A generator's steel floor, 2.5 mm thick, has openings of 180 × 240 mm with 12 mm corner radii, through which a mechanic works from below. Each needs a door that comes off without tools and also lets in cooling air, with at least 180 cm² free. Two M5 threads are in the floor, 70 mm to each side of the opening's centre line and 11 mm beyond one short edge. The floor's underside is 12.5 mm above the face on which the set is mounted, and nothing may hang lower than that face. The door carries only its own weight, but on rough roads and in spray. Each generator has two, so 3,000 a year.

With only two threads at one end, the other end has to hold itself. A tongue 154 mm wide steps up 4 mm, the floor's thickness plus the door's own, and lies about 12 mm over the opening's far edge. The mechanic hooks it in, swings the door up and turns two thumb screws through 5.5 mm holes.

The plate is 1.5 mm DC01, 210 mm wide, so it laps 15 mm over each side. It has 45 slots of 51 × 10 mm in three columns, which give 220 cm². The bars between them are 3 mm one way and 5 mm the other, at least twice the sheet thickness, so they survive punching.

One slot tool in a turret punch makes the whole pattern. The step is two opposite 30° bends. Powder coat protects it from spray.

The model, in CadQuery:

```python
"""Service door."""

import math
import cadquery as cq

T = 1.5
T_BASE = 2.5
SLOT_L = 51
SLOT_W = 10
SLOT_PITCH = 13
SLOT_COLUMN = 56
COVER_R = 10
CLEAR = 5.5
DOOR_HOLE, DOOR_LAP, TONGUE_W, DOOR_SCREW_AT = (180, 240), (15, 22), 154, (70, 131)


def bend(radius):
    """The step along and up over a 30 degree bend of this radius."""
    return radius * math.sin(math.radians(30)), radius * (1 - math.cos(math.radians(30)))


front, back = -DOOR_HOLE[1] / 2 - DOOR_LAP[1], DOOR_HOLE[1] / 2 - 13
slant = 2 * (T + T_BASE - 3 * T * (1 - math.cos(math.radians(30))))
(inner_y, inner_z), (outer_y, outer_z) = bend(T), bend(2 * T)

plate = (
    cq.Workplane("XY", origin=(0, (front + back) / 2, 0))
    .rect(DOOR_HOLE[0] + 2 * DOOR_LAP[0], back - front)
    .extrude(-T)
    .edges("|Z")
    .fillet(COVER_R)
)
slots = (
    cq.Workplane("XY", origin=(0, -8, 0))
    .rarray(SLOT_COLUMN, SLOT_PITCH, 3, 15)
    .slot2D(SLOT_L, SLOT_W)
    .extrude(-T)
)
tongue = (
    cq.Workplane("YZ")
    .moveTo(back, -T)
    .line(3, 0)
    .tangentArcPoint((outer_y, outer_z))
    .polarLine(slant, 30)
    .tangentArcPoint((inner_y, inner_z))
    .line(14, 0)
    .line(0, T)
    .line(-14, 0)
    .tangentArcPoint((-outer_y, -outer_z))
    .polarLine(slant, 210)
    .tangentArcPoint((-inner_y, -inner_z))
    .lineTo(back, 0)
    .close()
    .extrude(TONGUE_W / 2, both=True)
)
screw_holes = (
    cq.Workplane("XY")
    .pushPoints([(side * DOOR_SCREW_AT[0], -DOOR_SCREW_AT[1]) for side in (-1, 1)])
    .circle(CLEAR / 2)
    .extrude(-T)
)

result = plate.cut(slots).union(tongue).cut(screw_holes)
```
